At each end of a table's tilt range, something on the turning journal must trip a limit sensor and then meet a fixed stop. Radii are from the tilt axis, heights from the journal's end face, in millimetres.

The end face is a ring from radius 90 to 98. It has four M5 threads at radius 94, at ±9° and ±27° from your part's centreline. The stop is a 12 pin at radius 138, reaching 6 high. The axis must stop with that centreline 7.5° from the pin. Two 8 mm inductive sensors with 1.5 range look inward, 3 high, 15 either side of the pin's radius line and parallel to it; their faces are 142 from the axis, measured along that line. Inside the journal, a motor that turns with it reaches radius 86.2.

A stalled drive and the load together push with 300 N m. On one of the two pieces, a sheet bracket is clamped under the screws at −27° and −9°. It is dry there. Make 600 a year.

The part is a finger on a curved foot, laser-cut from 6 mm S235. Steel gives inductive sensors their full range, and 6 mm meets the pin over its whole reach and lies centred on the sensors.

**Finger.** The stop angle sets its half width: 138 × sin 7.5° − 6 = 12 mm, so it is 24 mm wide. Its tip is at radius 142 mm, about 0.8 mm from the middle of a sensor's face. Its leading edge reaches the sensor more than 3° before the stop. The stop force is 300/0.137 = 2.2 kN. At 21 mm from the finger's root it bends a 6 × 24 mm section with 2,200 × 21/576 = 80 MPa.

**Foot.** It starts at radius 87 mm, 0.8 mm clear of the motor. Its outer two screws are 85 mm apart, which resists the twist from the finger. The face is flat, so the bracket can lie on it.

The edges are deburred and the part is zinc-plated.

CAD program (CadQuery, mm):

```python
"""Dog."""

from math import cos, radians, sin
import cadquery as cq


def polar(r, angle):
    return r * cos(radians(angle)), r * sin(radians(angle))


DOG_HALF = 12
DOG_ROOT = 87
DOG_TIP = 142
DOG_T = 6
DOG = [(0, 0), (87, -57), (116, -DOG_HALF), (DOG_TIP + 1, -DOG_HALF), (DOG_TIP + 1, DOG_HALF), (116, DOG_HALF), (87, 57)]
DOG_CIRCLE, DOG_SCREWS = 188, (-27, -9, 9, 27)

ring = cq.Workplane("XY").circle(DOG_TIP).circle(DOG_ROOT).extrude(DOG_T)
screws = (
    cq.Workplane("XY")
    .pushPoints([polar(DOG_CIRCLE / 2, a) for a in DOG_SCREWS])
    .circle(5.5 / 2)
    .extrude(DOG_T)
)

dog = (
    cq.Workplane("XY")
    .polyline(DOG)
    .close()
    .extrude(DOG_T)
    # inner corners at the root of the tongue
    .edges("|Z")
    .edges(">>X[-2]")
    .fillet(8)
    # outer corners of the shoulders
    .edges("|Z")
    .edges("<Y or >Y")
    .fillet(3)
    .intersect(ring)
    .cut(screws)
)

result = dog
```
